Needed: 1,000 a year, to part a hot resistor pack from the cable room at one end of its housing.

Datum: x from the centre plane, y down from the cover's outside, z from mid-length.

- Grids at about 350 °C end at z = −139. Live bolt heads in the cable room reach z = −158.2.
- Two live strips, 3 mm thick in x and 18 mm wide in y, pass through along z at x = ±72, y = 111.
- 400 V: at least 5.5 mm of air to live parts.
- Side plates: inner faces at x = ±123.5. An M12 rod runs between them at y = 111, z = −123, with a nut inside each plate.
- One ST3.9 screw comes through the plate at positive x, at y = 30, z = −123.
- Cover inside at y = 1, floor guard at y = 236; some air should pass.
- Goes in from the cable end after pack, rod and nuts are assembled.

The shield has to stand in the 19 mm between grids and bolt heads. With its sheet at z = −150 to −149 it has 10 mm to the grids and 8 mm to the heads. It carries nothing, so 1 mm galvanised steel is enough, laser-cut with two bends.

The strips pass through windows of 19 × 34 mm, which leave 8 mm of air on every side. The corners have 3 mm radii.

Because the rod is already in place, a closed hole in the ears is no use. Each 40 mm ear ends in an open fork, 13 mm wide, which slides over the rod and is clamped between nut and side plate. A fork alone lets the shield turn about the rod while the nuts are tightened, so one ear also has a 3.1 mm hole for the tapping screw.

The sheet runs from y = 10 to 220. That leaves 9 mm above it and 16 mm below it, so air can cross the cable room on its way to the pack.

The part in FreeCAD (millimetres):

```python
"""Heat shield."""

import FreeCAD as App
import Part
from FreeCAD import Vector

SIDES = (-1, 1)
PILOT = 3.1
T = 1.5
WIDTH = 250
INNER_X = WIDTH / 2 - T
ROD_HOLE = 13
ROD_Y, ROD_PITCH, PACK_Z = 111, 298, 26
RODS_Z = [PACK_Z + s * ROD_PITCH / 2 for s in SIDES]
GRIDS, GRID_PITCH = 8, 20
GRID_T = 1
LUG_T = 3
LUG_W = 18
PACK_X = ((GRIDS - 1) * GRID_PITCH + GRID_T) / 2
SHIELD_T, SHIELD_Z, SHIELD_Y, SHIELD_EAR = 1, -150, (10, 220), 40
LUG_AIR, WINDOW_R = 8, 3
WINDOW, WINDOW_X = (LUG_T + 2 * LUG_AIR, LUG_W + 2 * LUG_AIR), PACK_X + LUG_T / 2
FORK_DEPTH = SHIELD_Z + SHIELD_EAR - RODS_Z[0]
SHIELD_SCREW = (30, RODS_Z[0])  # keeps it from turning about the rod as the nuts are tightened


def block(x, z, radius):
    """A block from -x to x, standing on z, with its two long bottom edges rounded."""
    box = Part.makeBox(2 * x, SHIELD_Y[1] - SHIELD_Y[0], SHIELD_EAR, Vector(-x, SHIELD_Y[0], z))
    edges = [e for e in box.Edges
             if abs(e.CenterOfMass.z - z) < 0.01 and abs(abs(e.CenterOfMass.x) - x) < 0.01]
    return box.makeFillet(radius, edges)


shield = block(INNER_X, SHIELD_Z, 2 * SHIELD_T).cut(
    block(INNER_X - SHIELD_T, SHIELD_Z + SHIELD_T, SHIELD_T))

# Windows in the floor
for s in SIDES:
    window = Part.makeBox(WINDOW[0], WINDOW[1], 3 * SHIELD_T,
                          Vector(s * WINDOW_X - WINDOW[0] / 2, ROD_Y - WINDOW[1] / 2, SHIELD_Z - SHIELD_T))
    corners = [e for e in window.Edges if e.BoundBox.ZLength > SHIELD_T]
    shield = shield.cut(window.makeFillet(WINDOW_R, corners))

# Forks for the rod, through both ears
shield = shield.cut(Part.makeCylinder(ROD_HOLE / 2, WIDTH, Vector(-WIDTH / 2, ROD_Y, RODS_Z[0]), Vector(1, 0, 0)))
shield = shield.cut(Part.makeBox(WIDTH, ROD_HOLE, 2 * FORK_DEPTH,
                                 Vector(-WIDTH / 2, ROD_Y - ROD_HOLE / 2, RODS_Z[0])))

# Screw hole, in one ear only
shield = shield.cut(Part.makeCylinder(PILOT / 2, 3 * SHIELD_T,
                                      Vector(INNER_X - 2 * SHIELD_T, *SHIELD_SCREW), Vector(1, 0, 0)))

result = shield.removeSplitter()
Part.show(result)
```
